- One of two parallel plates of the swinging front leg of a gravity-driven walker, which goes down a board sloping 10.5°.
- Datum: the hip axis; behind and ahead are measured along the board, below square to it. The body rocks back 10° on a fixed heel, whose rear edge is 24 mm behind and 73.6 mm below. The leg must then clear the board, swing forward by its own weight, land and roll.
- Hip journal: 5 × 2.5 mm, flat, running dry.
- Shin plate tab: 21 × 2.5 mm, centred 2 mm behind and 51 mm below, its top tilted 27.5° rearward.
- Toe sole: 2.5 mm thick and 12 mm long, centred 13.5 mm ahead, upper face 73.65 mm below, with a slot of 6.9 × 2.4 mm. It weighs 0.8 g. On each side a rubber band, 0.85 mm thick as wound, runs from the shin plate's tab round this plate's toe and under the sole; it holds the sole on and is its tread, 77 mm below.
- Closed stop: the corner of a cross stay, 10 mm behind and 30 mm below.
- The plate runs between the planes of a body wall and a wing. They are 10.7 mm apart at the hip and close by 0.2 mm for every millimetre rearward along the wing, which rises 26.5°.
- Load: 25 N down from the journal.
- 400 a year.

The foot has to roll fore and aft, and that curve lies in the plate's own plane. A laser cuts it directly in 2.5 mm linden plywood.

The runner is an arc of 75 mm radius about the hip, but the tread stands 2 mm lower, so the foot doesn't roll along the arc. It lands on the runner's end, 8.8° toe up, and rolls on over the tread's rear edge, which takes the hip from 75 to 77 mm off the board. On the slope that is hardly a climb: at landing the line from that edge to the hip leans back 5.6 + 8.8 − 10.5 = 3.9° from plumb, so the hip rises 77.4 × (1 − cos 3.9°) = 0.2 mm and then falls. With the body rocked back 10°, the heel's edge is 76.6 mm below the hip and the runner's end 74.9 mm, so the leg clears the board by about 1.7 mm, less the hip's play.

The toe sole and its bands lie ahead of the hip and hold the swing back. A spur of 28 × 19 mm behind the hip outweighs them: 0.66 g at 14 mm, against this plate's half of the sole, 0.4 g at 13.5 mm, and one band, 0.16 g at about 7 mm. That is 9.2 g·mm against 6.5.

The hip hole is 6 mm, 0.4 mm over the journal's corners, with 3 mm of wood round its front. The rear edge runs straight where it meets the stay. The shin's slot is 0.1 mm tight, and a 7 mm tenon enters the toe sole.

The part in CadQuery (millimetres):

```python
"""Leg."""

import math
import cadquery as cq

PLY = 2.5  # linden (shina) craft plywood, a special order; set it to each batch of sheet
GRIP = 0.1  # a slot is this much smaller than its tab; plates are also trapped or banded, but for the heel sole, which each step presses on
PLAY = 0.25
LEAD_IN = 0.3  # corner radius of a tab
BAND = 0.85  # section of a No. 16 rubber band (1.1 square, 120 round), wound on at about twice its length
HIP_HEIGHT = 77
JOURNAL = 5
HIP_PLAY = 0.4
HIP_HOLE = round(math.hypot(JOURNAL, PLY) + HIP_PLAY, 1)
TENON, TENON_DEPTH = 7, 2.3  # into the soles
LEG_HEAD = 6  # radius round the hip
SPUR_LENGTH, SPUR_WIDTH, SPUR_V = 28, 19, -3.5  # along the wing's inner face; its weight swings the leg forward
TOE_X = -13.5
TOE_LENGTH = 12
TOE_TOP = -HIP_HEIGHT + BAND + PLY  # the bands under the toe sole are its treads
TOE_TIP = (-20, -65.5)
RUNNER_RADIUS, RUNNER_END = 75, 9  # the leg lands on this arc
LEG_FRONT = [(0.7, -24, 20), (0.5, -41, 5), (-10.3, -65, 1), (*TOE_TIP, 1.5)]
CALF = (10.5, -54, 60)
SHIN_AT = (2, -51)
SHIN_TILT = 27.5
SHIN_TAB = 21
WING_RISE = 26.5
STAY_S = -3.2
STAY_V = -34.5
STAY_HEIGHT = 6.5


def sin(angle):
    return math.sin(math.radians(angle))


def cos(angle):
    return math.cos(math.radians(angle))


def turned(point, angle, at=(0, 0)):
    """A point turned anticlockwise about the origin, then moved to at."""
    x, y = point
    return (at[0] + x * cos(angle) - y * sin(angle), at[1] + x * sin(angle) + y * cos(angle))


def stay_corner(back, up):
    return turned((STAY_S + back * PLY / 2, STAY_V + up * STAY_HEIGHT / 2), WING_RISE)


def outline(corners):
    """A sketch through the corners, rounded where they give a radius."""
    points = [corner[:2] for corner in corners]
    face = cq.Sketch().polygon([*points, points[0]])
    for x, y, radius in (corner for corner in corners if len(corner) == 3):
        face = face.reset().vertices(cq.selectors.NearestToPointSelector((x, y, 0))).fillet(radius)
    return face.reset()


def sole_tenon(x, top):
    front, back, end = x - TENON / 2, x + TENON / 2, top - TENON_DEPTH
    return [(front, top), (front, end, LEAD_IN), (back, end, LEAD_IN), (back, top)]


def slot(length, at=(0, 0), tilt=0, plies=1):
    """The cutter of a slot that grips a tab."""
    return (
        cq.Workplane("XY")
        .box(plies * PLY - GRIP, length - GRIP, 2 * PLY)
        .rotate((0, 0, 0), (0, 0, 1), -tilt)
        .translate((*at, 0))
    )


# The runner is an arc about the hip; the rear edge closes on the stay; the spur lies behind the wing
def runner(x):
    return (x, -math.sqrt(RUNNER_RADIUS**2 - x**2))


step, (stop_x, stop_z) = TOE_X + TOE_LENGTH / 2 + PLAY, stay_corner(-1, 1)
foot = [(TOE_TIP[0], TOE_TOP), *sole_tenon(TOE_X, TOE_TOP), (step, TOE_TOP), runner(step), runner(RUNNER_END)]
back = [CALF, (stop_x, stop_z - STAY_HEIGHT), (stop_x, stop_z + STAY_HEIGHT / 2, 20), (LEG_HEAD, 0)]

tread = (
    cq.Workplane("XY")
    .moveTo(*runner(step))
    .threePointArc(runner(0), runner(RUNNER_END))
    .close()
    .extrude(PLY / 2, both=True)
)
head = cq.Workplane("XY").circle(LEG_HEAD).extrude(PLY / 2, both=True)
spur = (
    cq.Workplane("XY")
    .box(SPUR_LENGTH, SPUR_WIDTH, PLY)
    .edges("|Z")
    .fillet(3)
    .translate((SPUR_LENGTH / 2, SPUR_V, 0))
    .rotate((0, 0, 0), (0, 0, 1), WING_RISE)
)
hip_hole = cq.Workplane("XY").circle(HIP_HOLE / 2).extrude(PLY, both=True)

leg = (
    cq.Workplane("XY")
    .placeSketch(outline([(-LEG_HEAD, 0), *LEG_FRONT, *foot, *back]))
    .extrude(PLY / 2, both=True)
    .union(tread)
    .union(head)
    .union(spur)
    .cut(hip_hole)
    .cut(slot(SHIN_TAB, SHIN_AT, SHIN_TILT))
)

result = leg
```
